- Datum: a spring seat in a toy robot's torso; distances run outward along a 2 mm knurled shaft.
- Job: turn this shaft, and draw it 5.7 mm toward the seat when a needle dips in. The shaft turns clockwise seen from its outer end.
- Drive: acetal pinion, 16 teeth, module 0.5, no profile shift, centre distance 7.93 mm, at 3.9 to 11.5 mm. Ratio 1 to 1, always in mesh.
- Arm wheel: 31 teeth, centre distance 11.68 mm, at 9.8 to 11.7 mm. Mesh only with the shaft out.
- Needle: 1.2 mm across, at 13.7 mm. It swings in until 1.4 mm from the axis, and must at last hold the shaft in.
- Spring: 5 mm outside, 4.4 inside, pushing outward with 0.4 to 1.05 N.
- A wall at 18.8 mm stops the shaft when out. Full travel is 6 mm.
- Torque 11 mN m, 43 stalled.
- 60,000 a year.

Worm, gear and spring guide all turn and slide together, so they are one nylon moulding, 12.75 mm long.

The worm is right-handed, which draws the shaft in for the given rotation. Its lead is 3.2 mm, so 5.7 mm takes about 1.8 turns. The groove is 1.8 mm wide at the bottom and takes the 1.2 mm needle freely. The flank that the spring presses on the needle leans only 9 degrees, so it hardly squeezes the needle out. That steep flank needs four slides in the mould. Once the worm has passed, the needle drops behind its solid end and holds the shaft.

The 16 teeth are 1.5 mm wide and lie at 10.2 to 11.7 mm when out, in the arm wheel's plane; drawn in, they leave it. When out, 1.3 mm of them meets the driving pinion. Running load is 11/4 = 2.8 N, about 14 MPa at the root. A stall gives some 55 MPa, about the limit of moist nylon.

The 4.2 mm guide centres the spring, and its end meets the seat at full travel.

The part in build123d (millimetres):

```python
"""Shift wheel. Worm, wheel and spring guide in one. The worm is right-handed: it screws itself along the needle toward the spring seat.
z = 0 is the worm's outer end, 18.8 mm from the seat when out, and z runs toward the seat. The places named _X run the same way, with the seat at 4.5.
At full travel the guide meets the seat, which sets the wheel's place as the shaft is pressed home."""

import math
from build123d import *

RIB_DRAFT = 0.6
PLAY = 0.2  # running fits, on the diameter
PRESS = 0.03  # round bores on knurled shafts, on the diameter
LEAD_IN = 0.3
MODULE = 0.5
PRESSURE = 20.0
BACKLASH = 0.08
SHIFT = 16
FACE = 1.5
SHAFT_D = 2.0


def sin(a): return math.sin(math.radians(a))


def cos(a): return math.cos(math.radians(a))


def tan(a): return math.tan(math.radians(a))


def polar(r, a, about=(0, 0)): return about[0] + r * cos(a), about[1] + r * sin(a)


STROKE, OVERRUN = 6.0, 0.3  # the shaft's full travel; drawn in, it rests on the needle that much short of it
WORM_X = (-14.3, -7.2)
WORM_D, WORM_ROOT_D, WORM_LEAD, GROOVE = 6.4, 4.5, 3.2, (1.8, 2.3)
FLANK = 9.0  # the least that the mould draws; the other flank leans more
NEEDLE_D = 1.2
NEEDLE_X = WORM_X[0] + STROKE - OVERRUN - NEEDLE_D / 2
SPRING_D = 5.0
SPRING_WIRE = 0.3
SPRING_X = (WORM_X[1] + FACE, 4.5)


def top(z): return Plane.XY.offset(z)


def rod(a, b, d, draft=0.0):
    """A pin from a to b that is d across at a and tapers toward b."""
    way = Vector(b) - Vector(a)
    plane = Plane(a, z_dir=way)
    return Solid.make_cone(d / 2, d / 2 - way.length * tan(draft), way.length, plane) if draft else Solid.make_cylinder(d / 2, way.length, plane)


def rod_z(at, z0, z1, d, draft=0.0): return rod((*at, z0), (*at, z1), d, draft)


def shape(points):
    """A polygon that looks up, whichever way round it is given."""
    area = sum(a[0] * b[1] - a[1] * b[0] for a, b in zip(points, [*points[1:], points[0]]))
    return Face(Wire.make_polygon(points if area > 0 else points[::-1]))


def disc(at, d): return Pos(*at) * Face(Wire.make_circle(d / 2))


def sector(r, a0, a1): return shape([(0, 0), *(polar(r, a0 + (a1 - a0) * k / 4) for k in range(5))])


def toothed(teeth, shift, phase=0.0, addendum=1.0, dedendum=1.25, thinned=BACKLASH):
    """An involute gear's outline, with a tooth at the angle phase."""
    pitch = MODULE * teeth / 2
    base, tip, root = pitch * cos(PRESSURE), pitch + MODULE * (addendum + shift), pitch - MODULE * (dedendum - shift)
    involute = lambda a: math.degrees(tan(a)) - a
    at_pitch = math.degrees((MODULE * (math.pi / 2 + 2 * shift * tan(PRESSURE)) - thinned) / (2 * pitch))
    half = lambda r: at_pitch + involute(PRESSURE) - involute(math.degrees(math.acos(min(base / r, 1))))
    foot, edges = max(base, root), []
    for k in range(teeth):
        a, b = phase + 360 * k / teeth, phase + 360 * (k + 1) / teeth
        rise, fall = ([polar(r, a + way * half(r)) for r in (foot, (foot + tip) / 2, tip)] for way in (-1, 1))
        edges += [Edge.make_three_point_arc(*rise), Edge.make_line(rise[2], fall[2]), Edge.make_three_point_arc(*fall[::-1])]
        gap = [fall[0], polar(root, a + half(foot)), polar(root, b - half(foot)), polar(foot, b - half(foot))]
        gap = gap if root < foot else gap[1:3]
        edges += [Edge.make_line(p, q) for p, q in zip(gap, gap[1:])]
    return Face(Wire(edges))


def bore(d, z0, z1):
    """A hole along z with a lead-in at both ends."""
    r, c = d / 2, LEAD_IN
    with BuildPart() as hole:
        revolve(Plane.XZ * shape([(0, z0), (r + c / 2, z0), (r, z0 + c), (r, z1 - c), (r + c / 2, z1), (0, z1)]), Axis.Z)
    return hole.part


length, end, r0, r1 = WORM_X[1] - WORM_X[0], SPRING_X[1] - STROKE - 0.05 - WORM_X[0], WORM_ROOT_D / 2, WORM_D / 2
start, mouth = (NEEDLE_X - WORM_X[0]) % WORM_LEAD - 2 * WORM_LEAD, GROOVE[1] + (GROOVE[1] - GROOVE[0]) * 0.2 / (r1 - r0)
flank, lean = GROOVE[0] / 2, (r1 + 0.2 - r0) * tan(FLANK)
section = Plane.XZ * shape([(r0, -flank), (r1 + 0.2, flank + lean - mouth), (r1 + 0.2, flank + lean), (r0, flank)])
turn = Solid.sweep(section, Wire([Edge.make_helix(WORM_LEAD, WORM_LEAD, r0)]), is_frenet=True)
blunt = 360 * (GROOVE[1] - flank - lean + 0.45 - start) / WORM_LEAD
with BuildPart() as gear:
    Cylinder(r1, length, rotation=(0, 0, 45), align=(Align.CENTER, Align.CENTER, Align.MIN))
    for k in range(5):
        add(Pos(0, 0, start + k * WORM_LEAD) * turn, mode=Mode.SUBTRACT)
    extrude(sector(5, blunt - 120, blunt) - disc((0, 0), WORM_ROOT_D - 0.04), amount=0.8, mode=Mode.SUBTRACT)  # the thread ends bluntly
    extrude(top(length) * toothed(SHIFT, 0), amount=FACE)
    add(rod_z((0, 0), length + FACE, end, SPRING_D - 2 * SPRING_WIRE - PLAY, RIB_DRAFT))
    add(bore(SHAFT_D - PRESS, 0, end), mode=Mode.SUBTRACT)

result = gear.part
```
